A slowly turning valve stops at any of twenty ports, 18° apart, or shut halfway between two, and this disc on its shaft tells an optical sensor where it stands, including one home position. It is clamped between two nuts of 52 mm outside diameter on an M35 thread; a keyway in the shaft, 5 mm wide with its floor 14 mm from the axis, lies at the angle of the valve's outlet, and at home the sensor is exactly opposite that outlet. The sensor's fork has a 4 mm gap, whose middle is 0.5 mm below the upper nut's face; its jaws begin 36 mm from the axis and the gap is closed beyond 44 mm. Some solvent may drip on the disc, it carries no load, and 600 are required a year.

Twenty ports and twenty shut places make 40 positions, so 40 notches stand every 9° round the rim. Each is 2 mm wide and 6 mm deep, from radius 36 mm to the edge at 42 mm, so a notch opens the fork over the whole depth to which the disc enters it. The edge stays 2 mm clear of the gap's closed end.

One notch is 5 mm wide and marks home. It lies opposite the tongue, because the sensor is opposite the outlet at home.

The tongue is 4.85 mm wide and enters the 5 mm keyway. Its play is 0.15 / 16 rad, about 0.5°, against 9° between positions, and the nuts then clamp the disc. The bore is 35.2 mm, to pass the thread.

Stainless 304, 1 mm thick, blocks the light, doesn't rust under drips, and leaves 1.5 mm to each jaw. Laser cutting makes the whole outline in one operation, so notches and tongue keep their angles; tumbling takes off the burrs.

The model, in CadQuery:

```python
"""Encoder disc."""

import cadquery as cq

PORT_COUNT = 20
THREAD_D = 35
INDEX_W = 5
INDEX_R = 16.5
ENCODER_T = 1
ENCODER_D = 84

index_h = INDEX_W - 0.15
index_l = 2 * (3 - 0.2) + index_h

result = (
    cq.Workplane("XY")
    .circle(ENCODER_D / 2)
    .circle(THREAD_D / 2 + 0.1)
    .extrude(ENCODER_T)
    .pushPoints([(INDEX_R + 3, 0)])
    .slot2D(index_l, index_h)
    .extrude(ENCODER_T)
    # a notch for each port and each shut place between
    .polarArray(ENCODER_D / 2, 0, 360, 2 * PORT_COUNT)
    .rect(12, 2)
    .cutBlind(ENCODER_T)
    # and a wide one for home
    .pushPoints([(-ENCODER_D / 2, 0)])
    .rect(12, 5)
    .cutBlind(ENCODER_T)
)
```
